For each optical port of a server card, design the shielded guide that holds a 13.55×8.55×47.5 mm module by its post against 90 N, and pushes it off the catch once the module's release presses that down. From the mouth (x), the middle (y) and the board (z; it starts at x=3.8), the post is at x=2.5 to 5.15, 2.6 wide and 0.65 deep; 1.05 mm board holes lie at y=7.125, x=11.6 to 41.6 by tens, at y=−7.125, x=16.6 to 46.6 by tens, and at x=48.675, y=0 and ±4.8; 0.95 mm ones at y=±7.125, x=34.4, 39.1, 44.1. A soldered connector fills x=38.4 to 47.6, 11.2 wide, 5.4 high, the bracket opening is 15.25×10.4 about x=2.3, z=5.68, with a notch 6.8 wide in its lower edge down to z=−0.25 for the pressed latch, and foil hooks over the mouth 12.8 wide above, 7.6 each side, 2.3 below at y=±5.05; air reaches 55 °C, and 200,000 are needed yearly.

Walls, latch and ejector can all be one blank if the strip is a spring: 0.25 mm phosphor bronze, folded in a progressive die and nickel-plated. The mouth is 14 x 8.95 mm, and 14.5 x 9.45 mm outside, which leaves 0.375 mm or more to the bracket for the foil.

A 6 mm wide tongue in the floor catches the post in a 3.2 mm window. The two 1.4 mm strips beside it carry the pull and the ejector's 12 N: 102 / (2 × 1.4 × 0.25) = 146 MPa. Pressed 7° down from a seated module in a level cage, the tongue would hit the board, so the legs are cut to make the cage rise 1° toward its mouth.

The connector is already soldered, so the floor stops at x=32.9 and eleven legs press in, their 1.2 mm eyes squeezed by the 1.05 mm holes. Six plain pins locate the skirts. Two rear leaves reach over the connector and push on the module's end. Bent to lie just against a seated module, leaves and tongue would not push at all. So the die bends the leaves 13° further forward, which puts their tips 0.9 mm into the module's place, and the tongue 3° further into the cage. The program draws both free. Flaps from both walls form the floor, locked by five dovetails.

The part in FreeCAD (millimetres):

```python
"""Cage, drawn level and free, without a module. The board leans under it: its face crosses z = 0 at x = 46.6 and falls 1 degree toward the mouth."""

import FreeCAD as App
import Part
from FreeCAD import Vector
from math import cos, radians, sin, tan

RISE, RISE_X = 1, 46.6
CAGE_L, CAGE_W, CAGE_H, CAGE_T, CAGE_R = 48.8, 14, 8.95, 0.25, 0.5
FLOOR_Z, FLOOR_L, REAR_R = 0.42, 32.9, 0.75
ROOF_Z, CAGE_Z = FLOOR_Z + CAGE_H, FLOOR_Z + CAGE_H / 2
WALL_Y = (CAGE_W + CAGE_T) / 2
VENT_D, VENT_X, VENT_PITCH, VENT_Y = 1.5, 17.3, 9, 4
SIDE_VENTS = [(VENT_X + k * VENT_PITCH, y) for k in range(4) for y in (-VENT_Y, VENT_Y)]
MID_VENTS = [VENT_X + (k + 0.5) * VENT_PITCH for k in range(3)]
EDGE_SLOT, ROOF_SLOT, CORNER = (2.4, 0.8), (12.8, 4.2, 0.8), 1.4
LEG_X = {1: (11.6, 21.6, 31.6, 41.6), -1: (16.6, 26.6, 36.6, RISE_X)}  # the side and rear holes of the SFP host pattern
REAR_LEG_Y, PIN_X = (-4.8, 0, 4.8), (34.4, 39.1, 44.1)
LEG_L = 2.3
LEG_FOOT = 1.8
PIN_W = 0.7
LEG_NECK, LEG_W, LEG_TIP, BEAM, BULGE_Z, EYE_Z = 0.85, 1.2, 0.4, 0.3, (-0.55, -1), (0.1, -1.7)  # eye of the needle, drawn free
SLIT, SEAM = 0.4, 0.02
DOVETAIL_X, DOVETAIL = (11.5, 13.8, 19.5, 23.6, 30.4), (1.1, 1.6, 1.1)  # neck, head and depth
LATCH_W, LATCH_ROOT, LATCH_KNEE, LIP_L, LIP_ANGLE = 6, 10, 1.15, 1.25, 35
LATCH_R, LATCH_SET = 2, 3  # the crease at the tongue's root, and the degrees by which the free tongue stands further in than under a module
CATCH_X, CATCH_L, CATCH_W, CATCH_R = 2.35, 3.2, 3.2, 0.3
KICK_X, KICK_Y, KICK_Z = 48.3, (4, 2), (5.7, 8.5)  # kick-out leaves: plane, knee and tip, height of the tip
KICK_SLIT, KICK_SET = 3.3, 13  # the wall springs with its leaf along a slit; degrees by which a free leaf stands further forward than behind a module
HOOK_X = 0.25
TOP_ROW, SIDE_ROW, UNDER_ROW, UNDER_Y = 12.8, 7.6, 2.3, 3.9  # widths of the hooks, and the inner edge of the lower ones
SFP_L = 47.5
SFP_Z = 0.5


def outline(corners, radii=None):
    """A flat face from its corners in x and y, each rounded by its own radius."""
    corners = [Vector(*c) for c in corners]
    radii = radii or [0] * len(corners)
    bends = []
    for a, p, b, r in zip(corners[-1:] + corners[:-1], corners, corners[1:] + corners[:1], radii):
        if r:
            u, v = (a - p).normalize(), (b - p).normalize()
            half = u.getAngle(v) / 2
            middle = p + (u + v).normalize() * (r / sin(half) - r)
            bends.append((p + u * (r / tan(half)), middle, p + v * (r / tan(half))))
        else:
            bends.append((p, None, p))
    edges = []
    for (start, middle, end), following in zip(bends, bends[1:] + bends[:1]):
        if middle:
            edges.append(Part.Arc(start, middle, end).toShape())
        edges.append(Part.LineSegment(end, following[0]).toShape())
    return Part.Face(Part.Wire(edges))


def slot(x, y, length, width, angle=0):
    """A flat face with round ends, about its centre."""
    a, r = (length - width) / 2, width / 2
    edges = [
        Part.LineSegment(Vector(-a, -r), Vector(a, -r)),
        Part.Arc(Vector(a, -r), Vector(a + r, 0), Vector(a, r)),
        Part.LineSegment(Vector(a, r), Vector(-a, r)),
        Part.Arc(Vector(-a, r), Vector(-a - r, 0), Vector(-a, -r)),
    ]
    face = Part.Face(Part.Wire([e.toShape() for e in edges]))
    return face.rotated(Vector(), Vector(0, 0, 1), angle).translated(Vector(x, y, 0))


def upright(face, y, width):
    """A flat face stood up, so that its y becomes z, and extruded from y toward -y."""
    return face.rotated(Vector(), Vector(1, 0, 0), 90).translated(Vector(0, y, 0)).extrude(Vector(0, -width, 0))


def strip(points, t, *radii):
    """Section of a bent strip, from the corners of its middle line and its inside radii, of which the last holds for all further bends."""
    points = [Vector(*p) for p in points]
    along = [(b - a).normalize() for a, b in zip(points, points[1:])]
    normals = [Vector(-d.y, d.x, 0) for d in along]
    mitres = [(a + b) * (t / 2 / (1 + a.dot(b))) for a, b in zip(normals[:1] + normals, normals + normals[-1:])]
    right, left = [0], [0]
    for k in range(1, len(points) - 1):
        r = radii[min(k, len(radii)) - 1]
        turns_left = normals[k - 1].cross(normals[k]).z > 0
        right.append(r + t if turns_left else r)
        left.append(r if turns_left else r + t)
    corners = [p - m for p, m in zip(points, mitres)] + [p + m for p, m in zip(points, mitres)][::-1]
    return outline(corners, right + [0, 0] + left[::-1])


def block(x, y, z):
    """A box between two x, two y and two z."""
    size = [abs(b - a) for a, b in (x, y, z)]
    return Part.makeBox(*size, Vector(min(x), min(y), min(z)))


def rounded(solid, radius, axis):
    """The solid, with its edges along an axis filleted."""
    edges = [e for e in solid.Edges if abs(e.tangentAt(e.FirstParameter).dot(axis)) > 0.99]
    return solid.makeFillet(radius, edges)


def across(width):
    return -width / 2, width / 2


def mirrored(half):
    """The corners of an outline that is symmetric about its y axis, from those of its right half."""
    return [(-x, y) for x, y in half] + half[::-1]


def turned(points, about, angle):
    """The points, turned clockwise about another one by an angle in degrees."""
    (u, v), c, s = about, cos(radians(angle)), sin(radians(angle))
    return [(u + (x - u) * c + (y - v) * s, v - (x - u) * s + (y - v) * c) for x, y in points]


def cage_leg(foot):
    """A compliant leg under a foot that stands on the board at z = 0. Its nose passes the hole freely; the eye behind it is squeezed."""
    bulge, eye_end = [(LEG_W / 2, z) for z in BULGE_Z], LEG_NECK / 2 - BEAM
    eye = outline(
        mirrored([(eye_end, EYE_Z[0]), *[(x - BEAM, z) for x, z in bulge], (eye_end, EYE_Z[1])]),
        [0.12, 0, 0, 0.12] * 2,
    )
    leg = outline(
        mirrored([(LEG_FOOT / 2, foot), (LEG_FOOT / 2, 0), (LEG_NECK / 2, 0), *bulge, (LEG_TIP / 2, -LEG_L)])
    )
    return upright(leg, CAGE_T / 2, CAGE_T).cut(upright(eye, CAGE_T / 2, CAGE_T))


def wall_foot(side):
    """What stands on the board under a side wall: its legs, and behind the floor a skirt with plain pins that fence the connector in."""
    top = FLOOR_Z + 2
    pins = [upright(slot(x, 0, 2 * LEG_L, PIN_W, 90), CAGE_T / 2, CAGE_T) for x in PIN_X]
    leg = cage_leg(top)
    legs = [leg.translated(Vector(x, 0, 0)) for x in LEG_X[side]]
    foot = block((FLOOR_L + SLIT, CAGE_L), across(CAGE_T), (0, top)).multiFuse(pins + legs)
    return foot.cut(block((CAGE_L - CORNER, CAGE_L), across(2 * CAGE_T), (-1, top + 1)))


def floor_seam():
    """The seam in the floor, along the wide flaps' side with their dovetails."""
    neck, head, depth = DOVETAIL
    y = -LATCH_W / 2
    corners = [(-1, y)]
    for x in DOVETAIL_X:
        corners += [(x - neck / 2, y), (x - head / 2, y - depth), (x + head / 2, y - depth), (x + neck / 2, y)]
    corners += [(CAGE_L - 1, y), (CAGE_L - 1, y + CAGE_W), (-1, y + CAGE_W)]
    flaps = outline(corners, [0] + [0.15] * 4 * len(DOVETAIL_X) + [0] * 3)
    grown = flaps.makeOffset2D(SEAM)
    up = Vector(0, 0, FLOOR_Z)
    return grown.extrude(up).cut(flaps.extrude(up))


def kick_leaf():
    """The leaf at the rear of the +y wall. It laps the rear corner, narrows over the connector, and bears on the module's end.
    The two leaves push a module outward with about 12 N, and throw it off the catch when the tongue is pressed down."""
    knee, tip = KICK_Y
    bend = REAR_R + CAGE_T / 2
    centre = (KICK_X - bend, WALL_Y - bend)  # the free leaf is turned forward about the middle of the corner's bend
    corner = (centre[0] + bend * tan(radians(45 + KICK_SET / 2)), WALL_Y)
    free = turned([(KICK_X, knee), (SFP_L + CAGE_T / 2, tip)], centre, KICK_SET)
    section = strip([(CAGE_L - 2 * CORNER, WALL_Y), corner, *free], CAGE_T, REAR_R)
    opening = [(0, FLOOR_Z), (CAGE_W / 2 - REAR_R - CAGE_T, FLOOR_Z), (knee + SLIT, KICK_Z[0]), (0, KICK_Z[0])]
    opening = Part.Face(Part.makePolygon([Vector(0, y, z) for y, z in opening + opening[:1]]))
    leaf = section.translated(Vector(0, 0, FLOOR_Z)).extrude(Vector(0, 0, KICK_Z[1] - FLOOR_Z))
    return leaf.cut(opening.extrude(Vector(CAGE_L, 0, 0)))


t, r = CAGE_T, CAGE_R
roof, floor, crease, outside = ROOF_Z + t / 2, FLOOR_Z - t / 2, FLOOR_Z + r, WALL_Y + t / 2

# roof, walls and floor
bore = rounded(block((0, CAGE_L - CORNER), across(CAGE_W), (FLOOR_Z, ROOF_Z)), r, Vector(1, 0, 0))
cage = block((0, CAGE_L - CORNER), across(CAGE_W + 2 * t), (FLOOR_Z - t, ROOF_Z + t))
cage = rounded(cage, r + t, Vector(1, 0, 0)).cut(bore)
cage = cage.cut(block((FLOOR_L, CAGE_L), across(2 * outside), (0, crease + t)))  # open for the connector

# flaps from both walls make the floor, locked by dovetails
cage = cage.cut(floor_seam())
cage = cage.cut(block((LEG_X[1][1] - SLIT / 2, LEG_X[1][1] + SLIT / 2), across(LATCH_W + 2 * SEAM), (0, FLOOR_Z)))

for side, places in LEG_X.items():
    for x in (x for x in places if x < FLOOR_L):  # the front legs are cut out of the floor
        gap = block(across(LEG_FOOT + 2 * SLIT), (side * LATCH_W / 2, side * outside), (0, crease + t))
        cage = cage.cut(gap.translated(Vector(x, 0, 0)))
    foot = wall_foot(side).translated(Vector(0, side * WALL_Y, 0))
    cage = cage.fuse(foot.rotated(Vector(RISE_X, 0, 0), Vector(0, 1, 0), -RISE))  # square to the board

kick_slit = upright(slot(CAGE_L - CORNER, KICK_Z[1] + t / 2, 2 * KICK_SLIT, t), outside, 2 * outside)
leaf = kick_leaf()
cage = cage.cut(kick_slit).fuse(leaf).fuse(leaf.mirror(Vector(), Vector(0, 1, 0)))

# rear wall
rear = strip([(CAGE_L - CORNER, roof), (CAGE_L - t / 2, roof), (CAGE_L - t / 2, FLOOR_Z)], t, REAR_R)
cage = cage.fuse(upright(rear, outside - CORNER, 2 * (outside - CORNER)))
cage = cage.fuse(block((CAGE_L - t, CAGE_L), across(CAGE_W), (FLOOR_Z, ROOF_Z + t - CORNER)))
rear_leg = cage_leg(FLOOR_Z).rotated(Vector(), Vector(0, 0, 1), 90)
for y in REAR_LEG_Y:
    cage = cage.fuse(rear_leg.translated(Vector(CAGE_L - t / 2, y, (CAGE_L - RISE_X) * tan(radians(RISE)))))

# vents
vent_z = (ROOF_Z + t - EDGE_SLOT[1], ROOF_Z + t)
vents = [
    Part.makeCylinder(VENT_D / 2, EDGE_SLOT[1], Vector(x, y, vent_z[0]))
    for x, y in SIDE_VENTS + [(x, 0) for x in MID_VENTS]
]
roof_slot = slot(ROOF_SLOT[0], 0, *ROOF_SLOT[1:], 90).translated(Vector(0, 0, vent_z[0]))
vents.append(roof_slot.extrude(Vector(0, 0, EDGE_SLOT[1])))
for x in MID_VENTS:
    for s in (-1, 1):
        edge_slot = block(across(EDGE_SLOT[0]), across(2 * EDGE_SLOT[1]), vent_z)
        vents.append(edge_slot.translated(Vector(x, s * outside, 0)))
for vent in vents:
    cage = cage.cut(vent)

# notches for the collar's hooks
cage = cage.cut(block((0, HOOK_X), across(TOP_ROW + 0.2), (ROOF_Z, ROOF_Z + t)))
for s in (-1, 1):
    side_notch = block((0, HOOK_X), (s * CAGE_W / 2, s * outside), across(SIDE_ROW + 0.2))
    under_notch = block((0, HOOK_X), across(UNDER_ROW + 0.2), (FLOOR_Z - t, FLOOR_Z))
    cage = cage.cut(side_notch.translated(Vector(0, 0, CAGE_Z)))
    cage = cage.cut(under_notch.translated(Vector(0, s * (UNDER_Y + UNDER_ROW / 2), 0)))

# the free latch tongue rises past the module's underside; its flared lip, and the window for the module's post
cage = cage.cut(block((0, LATCH_ROOT + SLIT), across(LATCH_W + 2 * SLIT), (0, FLOOR_Z)))
knee = (LATCH_KNEE, SFP_Z - t / 2)
lip = (LATCH_KNEE - LIP_L * cos(radians(LIP_ANGLE)), knee[1] - LIP_L * sin(radians(LIP_ANGLE)))
root = (LATCH_ROOT, floor)
tongue = strip([*turned([lip, knee], root, LATCH_SET), root, (LATCH_ROOT + SLIT, floor)], t, r, LATCH_R)
cage = cage.fuse(upright(tongue, LATCH_W / 2, LATCH_W))
catch = rounded(block((CATCH_X, CATCH_X + CATCH_L), across(CATCH_W), (0, SFP_Z)), CATCH_R, Vector(0, 0, 1))
cage = cage.cut(catch.rotated(Vector(LATCH_ROOT, 0, floor), Vector(0, 1, 0), LATCH_SET))  # square to the tongue

result = cage.removeSplitter()
Part.show(result)
```
